Eight posts hold two 1.5 mm plates 32.5 mm apart in a small multirotor, and 16,000 are needed a year. An M3 screw enters each end through the plate and reaches 6.5 mm into the post, or 6 mm at two places where it also holds an arm. Two of the posts stand on 38 mm centres, and a 32 mm wide circuit board has to pass between them. A panel that is 0.1 mm taller than the gap is pinched between the plates, so the spacing must be accurate. The posts share a load below 22 N in flight and take knocks in crashes; they are used outdoors in dry weather and should be light.

The board sets the diameter. On 38 mm centres, 5.5 mm posts leave 32.5 mm, or 0.25 mm each side of the board; 6 mm posts would leave none.

I turn them from 6061-T6 bar, which suits 16,000 a year and weighs about a third of steel. Facing both ends on the lathe also gives the accurate 32.5 mm length that the pinched panel needs. Clear anodising protects them outdoors.

Each end is threaded M3 for 8 mm, which leaves 1.5 mm beyond the longest screw, and drilled 10 mm deep to give the tap room. About 11 mm in the middle stays solid. The post keeps its full 5.5 mm for 3 mm at each end, where it bears on the plates, then narrows to 4.4 mm at mid-length to save mass. The wall round the last thread is still about 0.9 mm.

CAD program (CadQuery, mm):

```python
"""Standoff."""

from math import radians, tan
import cadquery as cq

CAGE_H = 32.5  # clear height between deck and inner plate: a 32 mm board camera, with play
M3 = 3
POST_D, POST_WAIST_D, POST_LAND, POST_CHAMFER = 5.5, 4.4, 3, 0.3
POST_THREAD_L, TAP_DRILL_D, POST_DRILL_L, DRILL_POINT = 8, 2.5, 10, 118

r, c = POST_D / 2, POST_CHAMFER
point = TAP_DRILL_D / 2 / tan(radians(DRILL_POINT / 2))
piece = (
    cq.Workplane("XZ")
    .moveTo(0, 0)
    .lineTo(r - c, 0)
    .lineTo(r, c)
    .lineTo(r, POST_LAND)
    .threePointArc((POST_WAIST_D / 2, CAGE_H / 2), (r, CAGE_H - POST_LAND))
    .lineTo(r, CAGE_H - c)
    .lineTo(r - c, CAGE_H)
    .lineTo(0, CAGE_H)
    .close()
    .revolve(360, (0, 0, 0), (0, 1, 0))
)

# M3 at both ends, with a countersunk mouth
bore = (
    cq.Workplane("XZ")
    .polyline([
        (0, 0),
        (M3 / 2 + c, 0),
        (M3 / 2, c),
        (M3 / 2, POST_THREAD_L),
        (TAP_DRILL_D / 2, POST_THREAD_L),
        (TAP_DRILL_D / 2, POST_DRILL_L),
        (0, POST_DRILL_L + point),
    ])
    .close()
    .revolve(360, (0, 0, 0), (0, 1, 0))
)

result = piece.cut(bore).cut(bore.mirror("XY", (0, 0, CAGE_H / 2)))
```
